Four legs carry a 37 kg drone and are its only springs; this one serves front left and rear right. Its upper end sits in a level socket, bore 20.2 mm, that reaches 20 mm to either side of a vertical M4 cross screw. From that screw the skid's axis lies 308 mm outboard, 323 mm down and 37 mm toward the aircraft's near end. The foot enters a blind bore of 20.3 mm, tilted 8.8 degrees from upright, which runs from 36 to 12 mm above the skid's axis and is crossed at 24 mm by a 3 mm pin square to the skid. A level landing at 1 m/s with the thrust cut must leave it usable. Yearly need: 160.

The leg must give way to stop the aircraft softly. At about 50 N/mm, four legs absorb the landing in 15 mm, with 770 N on each. At the socket's mouth that is 770 x 288 = 222 N m.

A 20 x 3 mm tube has a section modulus of 597 mm³, so it sees 370 MPa. 6061 would yield; 7075-T6 holds, though the stress left by cold bending means a set of under 0.1 mm is expected.

Two wide bends, 55 degrees at 257 mm radius and 29 degrees at 350, lead from level to nearly upright. Both lie in one plane, which keeps the bending simple. The fore-and-aft reach comes from turning the whole leg by 6.5 degrees in its socket. The 4.2 mm screw hole is drilled at that angle, and so fixes the turn. The foot's 3.1 mm pin hole is turned slightly too, to lie square to the skid.

CAD program (CadQuery, mm):

```python
"""Leg A. The origin is the centre of its upper end, 19 mm inboard of the cross screw. +Y points outboard and -Z down, before the leg is turned by 6.5 degrees in its socket, which takes the foot toward +X."""

import math
import cadquery as cq

ARM_Z = 389  # the arms' plane above the ground; BELLY_Z, FLOOR_Z, FLOOR_TOP and LEG_Z count from it
WALL = 2
BELLY_Z = -71
FLOOR_T = 5
FLOOR_Z = BELLY_Z + WALL
FLOOR_TOP = FLOOR_Z + FLOOR_T
LEG_SOCKET_L = 40
LEG_SOCKET_H = 25
LEG_SOCKET_Y = 77
LEG_D, LEG_WALL = 20, 3
LEG_RAKE, LEG_TOP_RUN, LEG_BENDS = 6.5, 50, [(55, 257), (29, 350)]
LEG_Y = LEG_SOCKET_Y - LEG_SOCKET_L / 2 + 1
LEG_Z = FLOOR_TOP + LEG_SOCKET_H / 2
LEG_PIN_HOLE = 4.2
TEE_D = 28
TEE_FOOT = 13
TEE_FOOT_R = 2
TEE_SEAT = 12
TEE_PIN_Z = 24
TEE_PIN_HOLE = 3.1


def leg_points():
    """(y, z) where the first straight and each bend end."""
    points, angle = [(LEG_TOP_RUN, 0)], 0
    for turn, r in LEG_BENDS:
        a, b, (y, z) = math.radians(angle), math.radians(angle + turn), points[-1]
        points.append((y + r * (math.sin(b) - math.sin(a)), z - r * (math.cos(a) - math.cos(b))))
        angle += turn
    return points


LEG_END = math.radians(sum(turn for turn, _ in LEG_BENDS))
FOOT_TILT = math.acos(math.cos(math.radians(LEG_RAKE)) * math.sin(LEG_END))  # of the leg's foot, from the upright
SKID_Z = (TEE_FOOT - TEE_FOOT_R) * math.cos(FOOT_TILT) + (TEE_D / 2 - TEE_FOOT_R) * math.sin(FOOT_TILT) + TEE_FOOT_R  # above the ground, on which the tee, the fitting with the foot's bore, stands
LEG_DROP = (ARM_Z + LEG_Z - SKID_Z) / math.cos(math.radians(LEG_RAKE))
LEG_REACH = (LEG_DROP + leg_points()[-1][1]) / math.sin(LEG_END)  # from the last bend to the skid's axis
LEG_FOOT_RUN = LEG_REACH - TEE_SEAT
LEG_PIN_AT = LEG_SOCKET_Y - LEG_Y
TEE_PIN_TURN = math.degrees(math.atan(math.tan(math.radians(LEG_RAKE)) * math.cos(LEG_END)))  # out of the plane of the bends, to lie square to the skid
hand = 1

top_end, *bend_ends = leg_points()
path = cq.Workplane("YZ").moveTo(0, 0).lineTo(*top_end)
for point in bend_ends:
    path = path.tangentArcPoint(point, relative=False)
foot_y, foot_z = bend_ends[-1]
path = path.lineTo(foot_y + LEG_FOOT_RUN * math.cos(LEG_END), foot_z - LEG_FOOT_RUN * math.sin(LEG_END)).wire()

leg_pin = (
    cq.Workplane("XY")
    .circle(LEG_PIN_HOLE / 2)
    .extrude(LEG_D, both=True)
    .rotate((0, 0, 0), (0, 1, 0), hand * LEG_RAKE)
    .translate((0, LEG_PIN_AT, 0))
)
tee_pin = (
    cq.Workplane("XY")
    .circle(TEE_PIN_HOLE / 2)
    .extrude(LEG_D, both=True)
    .rotate((0, 0, 0), (0, 1, 0), hand * TEE_PIN_TURN)
    .translate((0, LEG_REACH - TEE_PIN_Z, 0))
    .rotate((0, 0, 0), (1, 0, 0), -math.degrees(LEG_END))
    .translate((0, foot_y, foot_z))
)

result = (
    cq.Workplane("XZ")
    .circle(LEG_D / 2)
    .circle(LEG_D / 2 - LEG_WALL)
    .sweep(path)
    .cut(leg_pin)
    .cut(tee_pin)
)
```
